- Protective end piece for the case of an airborne laser scanner. It guards the sockets on the end panel but leaves them within reach.
- Datum: centre of the panel's outer face, y up.
- Panel: octagon 192 x 120 mm with corners at (±96, ±14) and (±58, ±60), rounded 6 mm.
- Four USB sockets, 15 x 7 mm, at x = 15 and -13, y = 46 and 29.
- Aerial socket at (-32, 44), standing 8 mm out, with a cable plugged on.
- Four M3 screw heads, 5.5 mm across and 3 mm high, at x = ±42, y = 4 and -26.
- Fixing: four M4 x 25 screws at (±72, ±33), with 2 mm of panel and the tapped case behind.
- Knocks in handling; rain. Every gram flies. 150 a year.

The aerial socket stands 8 mm out and carries a cable plug, so the nose is 22 mm thick. Solid, it would weigh about 0.94 kg, most of it dead weight.

I mill it from 6061-T6 plate. A pocket 19 mm deep from the back leaves a 3 mm front and removes about 11,500 mm² x 19 mm, nearly 0.6 kg. The pocket also clears the four M3 heads. Around it, walls of about 4 mm take knocks, and solid metal stays round each M4 screw.

A notch open at the top frames the sockets. It is 64 mm wide at its floor and about 97 mm at the top, so fingers can reach the plugs. The M4 heads sink into counterbores 6 mm deep, which leaves 16 mm under the head and 7 mm of thread in the case. The front edges are chamfered 2 mm.

The model, in FreeCAD:

```python
"""Case nose."""

import math

import FreeCAD as App
import Part
from FreeCAD import Vector

CLEAR = {3: 3.4, 4: 4.5}
CASE_EDGE = 6
CASE_CORNERS = [(96, 14), (58, 60)]
PORTS = [(x, y) for y in (33, -33) for x in (72, -72)]
NOSE_T = 22
NOSE_WALL = 3
NOSE_CHAMFER = 2
NOSE_SINK_D = 8
NOSE_SINK = 6
NOTCH = [(32, 16), (50, 64)]
NOSE_POCKET = [(52, -56), (63, -45), (63, -24), (82, -24), (92, -12), (92, 12), (82, 24), (42, 24), (36, 12)]


def both_sides(half):
    """An outline from its +x half."""
    return [*half, *((-x, y, r) for x, y, r in reversed(half))]


def rounded_face(corners):
    """A face from its corners (x, y, radius)."""
    points = [Vector(x, y, 0) for x, y, r in corners]
    arcs = []
    for i, (x, y, r) in enumerate(corners):
        p = points[i]
        u = (points[i - 1] - p).normalize()
        v = (points[(i + 1) % len(points)] - p).normalize()
        half_angle = u.getAngle(v) / 2
        t = r / math.tan(half_angle)
        middle = p + (u + v).normalize() * (r / math.sin(half_angle) - r)
        arcs.append((p + u * t, middle, p + v * t))
    edges = []
    for i, (start, middle, end) in enumerate(arcs):
        edges.append(Part.LineSegment(arcs[i - 1][2], start).toShape())
        edges.append(Part.Arc(start, middle, end).toShape())
    return Part.Face(Part.Wire(edges))


def nose_outline():
    (x0, y0), (x1, y1) = NOTCH
    top = CASE_CORNERS[-1][1]
    mouth = x0 + (x1 - x0) * (top - y0) / (y1 - y0)  # where the notch's side meets the top edge
    return rounded_face(both_sides([
        *((x, -y, CASE_EDGE) for x, y in reversed(CASE_CORNERS)),
        *((x, y, CASE_EDGE) for x, y in CASE_CORNERS),
        (mouth, top, 4),
        (x0, y0, 8),
    ]))


def nose_pocket():
    return rounded_face(both_sides([(x, y, 6.5) for x, y in NOSE_POCKET]))


nose = nose_outline().extrude(Vector(0, 0, NOSE_T))
nose = nose.makeChamfer(NOSE_CHAMFER, [e for e in nose.Edges if e.BoundBox.ZMin > NOSE_T - 0.01])
nose = nose.cut(nose_pocket().extrude(Vector(0, 0, NOSE_T - NOSE_WALL)))
for x, y in PORTS:
    nose = nose.cut(Part.makeCylinder(CLEAR[4] / 2, NOSE_T + 2, Vector(x, y, -1)))
    nose = nose.cut(Part.makeCylinder(NOSE_SINK_D / 2, NOSE_SINK + 1, Vector(x, y, NOSE_T - NOSE_SINK)))

result = nose
Part.show(result)
```
